Inside the hollow wrist of a robot a cable clamp is tightened by hand through a window, 44 x 64 mm, which must afterwards be shut. Centred on that window is a flat machined pad of about 63 x 91 mm with four M4 threads, 48 apart across and 76 apart along it. Only dust, oil mist and the odd knock act on the closure, the wrist swings close past other parts so it should stand out little, and 200 a year are made.

Nothing loads this lid, so the shape follows from the window and the pad. I cut it from 3 mm aluminium sheet by laser and paint it.

At 62 x 88 mm it stays within the pad and overlaps the window by 9 mm at the sides and 12 mm at the ends. That leaves 6 mm or more from each screw's centre to the sheet's edge. The corners are rounded to 6 mm. Four 4.5 mm holes take low button-head screws, and lid and heads together stand about 5 mm off the pad.

The model, in CadQuery:

```python
"""Throat cover."""

import cadquery as cq

CLEAR = {3: 3.4, 4: 4.5, 5: 5.5, 6: 6.6, 8: 9, 10: 11, 12: 13.5, 16: 17.5, 20: 22}


def corners(x, y, middle=0):
    return [(middle + x, y), (middle - x, y), (middle - x, -y), (middle + x, -y)]


THROAT_COVER = (62, 88, 3)
THROAT_SCREWS = corners(24, 38)


def screwed_blank(sizes, corner, screws):
    return (
        cq.Workplane("XY")
        .box(*sizes, centered=(True, True, False))
        .edges("|Z")
        .fillet(corner)
        .faces(">Z")
        .workplane(origin=(0, 0, sizes[2]))
        .pushPoints(screws)
        .hole(CLEAR[4])
    )


def throat_cover_blank():
    return screwed_blank(THROAT_COVER, 6, THROAT_SCREWS)


result = throat_cover_blank()
```
